- A clear cover over the stock of a lollipop machine. Datum: the dispenser's axis on the machine's front face, which slopes at 50°; y up the slope, z outward.
- With the bowl below, whose disc lies at z = -33, it holds 100 lollipops: 45 mm heads, 87 mm long.
- Support: a flat ring at z = 16.6, radii 184 to 218, with eight M4 screws at radius 201, 45° apart, the first 11.25° from x toward y.
- Bowl: mouth radius 168, with a soft foam seal round it to radius 178, free height up to z = 20. No stick may catch at the joint.
- A dial covers the support: bore radius 163, underside at z = 29.6.
- Refill lid, 140 mm across, in a 180 mm ring. Their seat is centred at y = 65, z = 134.6, tilted 30° up the slope. Ring screws, M3: (±80, 0) and (±17, 79). The lock's cam turns 4.2 mm below the seat.
- 400 a year; children knock and lean on it.

Half a sphere gives the most room behind the dial's bore and forms cleanly over a plug. Its outer radius is 160 mm, 3 mm less than the bore. Together with the bowl it encloses about 12.4 litres. A hundred heads take 4.8 litres, or 38 %; the sticks make the real count a matter for testing.

PETG is clear and takes knocks better than acrylic. A 6 mm sheet is pressure-formed to a wall of about 3 mm, which leaves the cam 1.2 mm.

The foot flares at 45° to an inner radius of 168 mm, flush with the bowl's mouth, so sticks find no ledge. The 3 mm flange presses the foam from 12 to 8.6 mm and lies hidden under the dial.

A flat on the sphere seats the lid. Its opening is 124 mm across, which leaves the lid an 8 mm land all round. Flange, opening and holes are trimmed after forming.

The part in CadQuery (millimetres):

```python
"""Dome."""

import math
import cadquery as cq

DRAFT = 1
CELLS = 16
DIVIDER_RS = (184, 218)
DIVIDER_T = 15
RING_SCREW_R = 201
BOARD_T = 1.6
DOME_R, DOME_CENTRE, DOME_WALL = 160, 22, 3
DOME_FLARE_R = 168
LID_TILT = 30
LID_RISE = 130
LID_R = 70
LID_HOLE_R = 62
LID_SCREW_R = 80
LID_HINGE_HOLES = (17, 8.8)


def sin(a):
    return math.sin(math.radians(a))


def cos(a):
    return math.cos(math.radians(a))


def tan(a):
    return math.tan(math.radians(a))


def polar(r, a):
    return r * cos(a), r * sin(a)


SIDES = (-1, 1)
DOME_FOOT = BOARD_T + DIVIDER_T
FLANGE_R = DIVIDER_RS[1]
LID = cq.Plane(
    origin=(0, LID_RISE * sin(LID_TILT), DOME_CENTRE + LID_RISE * cos(LID_TILT)),
    xDir=(1, 0, 0),
    normal=(0, sin(LID_TILT), cos(LID_TILT)),
)  # the dome's flat, from the brief's datum
LID_RING_HOLES = [
    *((s * LID_SCREW_R, 0) for s in SIDES),
    *((s * LID_HINGE_HOLES[0], LID_R + 0.5 + LID_HINGE_HOLES[1]) for s in SIDES),
]
CELL = 360 / CELLS


def dome_body(inset=0):
    """A half sphere on a short drafted wall and a flared foot, with a flat for the lid."""
    r, lean, flare = DOME_R - inset, 3 * DRAFT, DOME_FLARE_R + DOME_FOOT + (DOME_WALL - inset) * math.sqrt(2)
    x, y = polar(r, lean)
    spring = (x, DOME_CENTRE + y)
    x, y = polar(r, (90 + lean) / 2)
    middle = (x, DOME_CENTRE + y)
    # the 45 degree flare meets the drafted wall at this height
    wall_foot = spring[0] + spring[1] * tan(lean)
    flare_top = (flare - wall_foot) / (1 - tan(lean))
    body = (
        cq.Workplane("XZ")
        .lineTo(flare, 0)
        .lineTo(flare - flare_top, flare_top)
        .lineTo(*spring)
        .threePointArc(middle, (0, DOME_CENTRE + r))
        .close()
        .revolve(360, (0, 0), (0, 1))
    )
    above_flat = cq.Workplane(LID).workplane(offset=-inset).rect(3 * DOME_R, 3 * DOME_R).extrude(DOME_R)
    return body.cut(above_flat).faces("%PLANE").faces(">Z").edges().fillet(7 - inset)


below_foot = cq.Workplane("XY").workplane(offset=-1).circle(FLANGE_R).extrude(DOME_FOOT + 1)
flange = cq.Workplane("XY").workplane(offset=DOME_FOOT).circle(FLANGE_R).extrude(DOME_WALL)

lid_opening = cq.Workplane(LID).workplane(offset=1).circle(LID_HOLE_R).extrude(-DOME_WALL - 2)
lid_screws = (
    cq.Workplane(LID)
    .workplane(offset=0.8)
    .pushPoints(LID_RING_HOLES)
    .circle(3.4 / 2)
    .extrude(-DOME_WALL - 1.8)
)
ring_screws = (
    cq.Workplane("XY")
    .workplane(offset=DOME_FOOT - 1)
    .polarArray(RING_SCREW_R, CELL / 2, 360, CELLS // 2)
    .circle(5 / 2)
    .extrude(DOME_WALL + 1.8)
)

result = (
    dome_body()
    .cut(below_foot)
    .union(flange)
    .cut(dome_body(DOME_WALL))
    .cut(lid_opening)
    .cut(ring_screws)
    .cut(lid_screws)
)
```
